This is the output end of a robot arm's large joints. It links the gear to the member nearer the arm's foot, and the housing turns round it. Heights are from that member's face, toward the gear.

- Member: a 130 mm socket, 16.5 mm deep, with six radial M6 screws 8.5 mm in, and a 3 mm pin standing out 2 mm at radius 69.25 mm, midway between two of the screws.
- Gear: an output ring of 110 mm diameter, its face at 12 mm, held by twelve M5 screws on a 100 mm circle, put in from the member's side.
- Housing: starts at 3.5 mm, with a 142 mm bore. A 130 mm shaft seal sits in it from 4.5 to 10.5 mm.
- A 30 × 1.5 mm cable tube is bonded in the middle; a plug 32 mm across sits in front of it.
- Peak torque and bending moment: 430 N m.
- 200 a year.

The flange centres four things on one axis, so it is turned from 6061. A 10 mm web carries the gear's ring, which a shallow 110 mm seat centres. Twelve M5 screws must hold 430 / 0.05 = 8.6 kN by friction. At 7 kN each and a friction of 0.15 they hold 12.6 kN.

Toward the member, a skirt of 129.95 mm enters the socket by 16 mm. Its wall is 9.5 mm, enough thread for the six M6 screws. The torque puts about 1.1 kN on each, and the bending moment up to 2 × 430 / (6 × 0.065) = 2.2 kN along the axis. Together that is 2.5 kN, and an M6 screw of class 8.8 shears at about 9 kN. The space inside holds the M5 heads and the plug. A 146 mm collar, 3 mm thick, rests on the member's face and has the hole for its pin.

The seal runs on the 130 mm rim. Bare aluminium would wear under the lip, so the part is hard anodised, and a 2 mm ramp leads the lip on. The tube's bore ends in a shoulder that sets its depth.

The part in FreeCAD (millimetres):

```python
"""Output flange 32."""

import math
import FreeCAD as App
import Part
from FreeCAD import Vector

port_d, collar = 146, 3
spigot, spigot_l, radial, recess_d = 130, 16, 6, 111
spline_d, inner_pcd, bolt, bolts = 110, 100, 5, 12
spline_z = 12
tube, pin = (30, 1.5), (3, 8)
radial_z = spigot_l / 2 + 0.5
tube_bore = tube[0] - 2 * tube[1]
TUBE_Z = 3
SEAL_RAMP = (0.6, 2)  # the lead-in in front of a seal's track: depth and length
SLIP = 0.05
BOND = 0.06
CLEARANCE = {3: 3.4, 4: 4.5, 5: 5.5, 6: 6.6, 8: 9, 10: 11}
Z = Vector(0, 0, 1)


def polar(radius, angle):
    return radius * math.cos(math.radians(angle)), radius * math.sin(math.radians(angle))


def turned(profile):
    """Revolves corners (radius, z) about z."""
    points = [Vector(x, 0, z) for x, z in profile]
    face = Part.Face(Part.makePolygon(points + points[:1]))
    return face.revolve(Vector(0, 0, 0), Z, 360)


def pin_hole():
    """The pin in the member's face, which lets the flange in one way only."""
    return Part.makeCylinder((pin[0] + SLIP) / 2, collar, Vector(-(spigot + port_d + 1) / 4, 0, 0))


def output_screws(z):
    return [Part.makeCylinder(CLEARANCE[bolt] / 2, spline_z - z, Vector(*polar(inner_pcd / 2, k * 360 / bolts), z))
            for k in range(bolts)]


def spigot_screws():
    """The radial screws of a socket whose mouth is z = 0."""
    depth = (spigot - recess_d) / 2 + 1
    return [Part.makeCylinder(radial / 2, depth, Vector(*polar(spigot / 2 - depth, a), -radial_z), Vector(*polar(1, a), 0))
            for a in (30 + k * 60 for k in range(6))]


end = spline_z + 2
r, seat, bore, recess = (spigot - SLIP) / 2, (spline_d + SLIP) / 2, (tube[0] + BOND) / 2, recess_d / 2
flange = turned([
    (tube_bore / 2, 2 + 0.3), (tube_bore / 2 + 0.3, 2),
    (recess, 2), (recess, -spigot_l),
    (r - 0.5, -spigot_l), (r, -spigot_l + 0.5),
    (r, 0), (port_d / 2, 0), (port_d / 2, collar), (spigot / 2, collar),
    (spigot / 2, end - SEAL_RAMP[1]), (spigot / 2 - SEAL_RAMP[0], end),
    (seat + 0.3, end), (seat, end - 0.3),
    (seat, spline_z),
    (bore + 0.5, spline_z), (bore, spline_z - 0.5),
    (bore, TUBE_Z), (tube_bore / 2, TUBE_Z),
])
flange = flange.cut([pin_hole()] + output_screws(2) + spigot_screws())

result = flange
Part.show(result)
```
